Two equal pins on the coupling face of a robot tool changer position each tool that docks, and carry its twist. They stand 44 mm apart and enter 5 H7 bushes in the tool, one round and one slotted, which are open for at least 8 mm; a central boss has already centred the tool, but it may still be turned by 3° about an axis 24 mm from the farther pin. That pin's centre is also only 3.75 mm from the rim of the steel body, which is solid for 10 mm below the face. The worst twist of 34 N m puts 773 N sideways on each pin, in either direction and many times a day, in oil mist. We need 4,000 a year.

Side load and wear decide this pin. It is turned from 420 stainless, hardened, and ground on shank, land and taper.

The land is 4.99 mm, a 5 g6 fit in the bush, and only 2 mm high, so a slightly tilted tool does not bind. Above it a 16° taper runs to a rounded tip 7 mm over the face. At the tip the pin is more than 1.4 mm smaller in radius than the bush; a tool turned by 3° is 1.26 mm out at 24 mm, so it still finds its way.

The shank keeps the full diameter, 5.02 mm for a press fit in a 5 mm hole. With the load at the top of the land, the lever to the shank is 2.3 mm: 773 × 2.3 / 12.2 = 146 MPa. A shank stepped down to 4 mm would see about twice that. The cost is a wall of 1.24 mm to the rim. The shank goes 7.5 mm deep, with a 0.7 mm chamfer at its end.

The part in CadQuery (millimetres):

```python
"""Locating pin. z = 0 is the coupling face. Only the shank is oversize."""

from math import radians, tan
import cadquery as cq

EDGE = 0.3
PIN_D, PIN_H, PIN_LAND, PIN_TAPER, PIN_TIP = 5, 7, 2, 16, 1
PIN_PLAY = 0.01  # the land is 5 g6, for one round and one slotted 5 H7 bush in the tool half
PIN_LEAD = 0.7  # it clears the unreamed end of the pin's hole
SHANK_PRESS = 0.02
SHANK_HOLE_DEPTH = 7.5


def slope(angle):
    return tan(radians(angle))


shank, land, end = (PIN_D + SHANK_PRESS) / 2, (PIN_D - PIN_PLAY) / 2, -SHANK_HOLE_DEPTH
tip = land - (PIN_H - PIN_LAND) * slope(PIN_TAPER)
half = (
    cq.Sketch()
    .polygon([(0, end), (shank, end), (shank, -EDGE), (land, -EDGE), (land, PIN_LAND),
              (tip, PIN_H), (0, PIN_H), (0, end)])
    .vertices(cq.selectors.NearestToPointSelector((tip, PIN_H, 0)))
    .fillet(PIN_TIP)
    .reset()
)
pin = (
    cq.Workplane("XZ")
    .placeSketch(half)
    .revolve(360, (0, 0, 0), (0, 1, 0))
    .faces("<Z")
    .edges()
    .chamfer(PIN_LEAD)
)

result = pin
```
